On a camera head's cradle, this part lets the user raise and lower the camera to balance it.
1. It slides through a clamp on the tilt hub: a hole of 12.06 x 13.06 mm with 2.7 mm corner radii, 21 mm long.
2. One end is fixed in a corner clamp with the same hole, 17.5 mm deep. An M4 screw crosses that hole 7 mm from its floor, along the 13 mm side.
3. At least 75 mm of travel is needed between the two clamps.
4. The camera's 59 N hangs up to 124 mm to the side, in the direction of the 12 mm side.
5. Users want to find an earlier setting again.
6. It is handled often, in dry conditions. We need 800 a year.

Length follows from the clamps: 17.5 mm in the corner, 21 mm in the hub and 85 mm for the travel and its stop make 123.5 mm.

The section is 12 x 13 mm, to slide in the given holes with 0.06 mm of play. Its 3 mm corner radii are larger than the holes' 2.7 mm, so the bar bears on its flats and never on its corners. A flat-sided section also cannot turn when a clamp is loosened.

The camera bends it with 59 x 0.124 = 7.3 N m. With a section modulus of about 275 mm³ that is 27 MPa, a small part of what 6061-T6 bears. It is milled all round and anodised black, for a hard sliding surface.

An M4 thread goes right through, 7 mm from the fixed end. The free end has a 1 mm chamfer to enter the hub. Fifteen shallow grooves, 5.7 mm apart, form the scale.

In use the camera hangs below the hub, so when the hub's clamp is loosened a bar with a plain free end could slide right out and drop 6 kg. This one therefore has an M3 thread, 9 mm deep, in the flat opposite the scale, 5 mm from the free end. An M3 x 8 cap screw goes in there once the bar is through the hub. Its 5.5 mm head stops the bar and leaves 85 - 5 - 2.75 = 77 mm of travel, where 75 mm is needed.

The part in build123d (millimetres):

```python
"""Height bar. z runs along it, from the free end at -70.5 to the fixed end at 53; the corner clamp's screw is at ROD_Z."""

from build123d import *

SECTION = (12, 13)
SECTION_R = 3
SLIDE_R = 2.7
BAR_Z = (-70.5, 53)
BAR_END = 1
TICKS, TICK_PITCH, TICK_L, TICK_DEEP, TICK_FIRST = 15, 5.7, 4, 0.25, 2.5
ROD_Z = 46
STOP_AT, STOP_THREAD, STOP_DRILL = 5, 9, 11  # M3 x 8 cap screw that keeps the bar in the hub: from the free end, depths of thread and tap drill
DOWN = (Align.CENTER, Align.CENTER, Align.MAX)
Y = Vector(0, 1, 0)
Z = Vector(0, 0, 1)


def on(normal, *points):
    """Places on a face that looks along normal."""
    return Locations(*[Plane(origin=p, z_dir=normal).location for p in points])


def bore(d, depth):
    Cylinder(d / 2, depth, align=DOWN, mode=Mode.SUBTRACT)


def outline(*corners):
    """A polygon whose corners (x, y, r) are rounded."""
    with BuildSketch() as sketch:
        Polygon(*[c[:2] for c in corners], align=None)
        for x, y, r in (c for c in corners if len(c) > 2):
            fillet(sketch.vertices().sort_by_distance((x, y, 0))[0], r)
    return sketch.sketch


def slab(sketch, z0, z1, mode=Mode.ADD, plane=Plane.XY):
    """The sketch extruded from z0 to z1 above the plane."""
    extrude(plane.offset(z0) * sketch, amount=z1 - z0, dir=plane.z_dir, mode=mode)


def section(play=0.0):
    with BuildSketch() as sketch:
        RectangleRounded(SECTION[0] + play, SECTION[1] + play, SLIDE_R if play else SECTION_R)
    return sketch.sketch


def tick_places(start, count):
    return [start + k * TICK_PITCH for k in range(count)]


def ticks(plane, places):
    """Vee grooves across a flat; the plane's x runs along the scale and its z out of the flat."""
    for s in places:
        slab(outline((s - TICK_DEEP, 0), (s + TICK_DEEP, 0), (s, -TICK_DEEP)), -TICK_L / 2, TICK_L / 2, Mode.SUBTRACT, Plane(origin=plane.origin, x_dir=plane.x_dir, z_dir=-plane.y_dir))
        with Locations(plane), Locations((s, -TICK_L / 2), (s, TICK_L / 2)):
            Cone(0, TICK_DEEP, TICK_DEEP, align=DOWN, mode=Mode.SUBTRACT)


with BuildPart() as part:
    slab(section(), *BAR_Z)
    chamfer(part.edges().group_by(Axis.Z)[0], BAR_END)
    ticks(Plane(origin=(0, -SECTION[1] / 2, 0), x_dir=Z, z_dir=-Y), tick_places(BAR_Z[0] + TICK_FIRST, TICKS))
    with on(-Y, (0, -SECTION[1] / 2, ROD_Z)):
        bore(4, SECTION[1])
    with on(Y, (0, SECTION[1] / 2, BAR_Z[0] + STOP_AT)):
        bore(3, STOP_THREAD)
        bore(2.5, STOP_DRILL)

result = part.part
```
